Seal the door of a wall enclosure against dust and hosing (IP66).

All positions are measured inwards from the box's 600 x 1000 mm outline. The body's sealing face is a steel lip running from 14 to 21 mm. Its corners are mitred, and the mitres must be covered. With the door locked, the lip stands 3.9 mm from the door's inner face.

The seal lives on the door, which is flat and powder coated. At the sides its flat inner face ends 12 mm in, at a chamfer, and the feet of some rails begin at 24 mm. The latch can pull the door in with about 500 N over the whole seal, and allowance must be made for the door and latch giving by a few tenths of a millimetre. 20,000 boxes a year, one seal each.

About 500 N over some 3.06 m of seal allows 0.16 N/mm. That rules out solid rubber and leads to a soft polyurethane foam. At about 20 kPa on the 7 mm lip it takes 0.14 N/mm, or 430 N in all.

The bead is 6 mm high and closes to 3.9 mm, a squeeze of 35%. If door and latch give by 0.3 mm, 30% remains. It is 10 mm wide, from 12 to 22 mm inside the outline, so it overlaps the lip by 2 mm outside and 1 mm inside. The top edges are rounded to 2.5 mm.

The ring is foamed in one piece in a closed mould and bonded to the door, so there is no joint to leak. The corner radii are 6 mm outside and 3 mm inside. They are not concentric, which widens the bead to about 13 mm across the corner and covers the mitre.

The model, in FreeCAD:

```python
"""Door gasket, centred on the box's outline; z = 0 is the door's inner face, and z points to the lip."""

import FreeCAD as App
import Part
from FreeCAD import Vector

WIDTH = 600
HEIGHT = 1000
GASKET_W = 10
GASKET_T = 6
GASKET_INSET = 17
GASKET_CORNERS, GASKET_EDGE = (6, 3), 2.5  # outside and inside: the bead swells at the corners, to cover the mitres

blocks = []
for grow, radius in zip((GASKET_W, -GASKET_W), GASKET_CORNERS):
    width = WIDTH - 2 * GASKET_INSET + grow
    height = HEIGHT - 2 * GASKET_INSET + grow
    block = Part.makeBox(width, height, GASKET_T, Vector(-width / 2, -height / 2, 0))
    corners = [e for e in block.Edges if abs(e.CenterOfMass.z - GASKET_T / 2) < 0.001]
    blocks.append(block.makeFillet(radius, corners))

outside, inside = blocks
gasket = outside.cut(inside)
top_edges = [e for e in gasket.Edges if e.CenterOfMass.z > GASKET_T - 0.001]
gasket = gasket.makeFillet(GASKET_EDGE, top_edges)

result = gasket
Part.show(result)
```
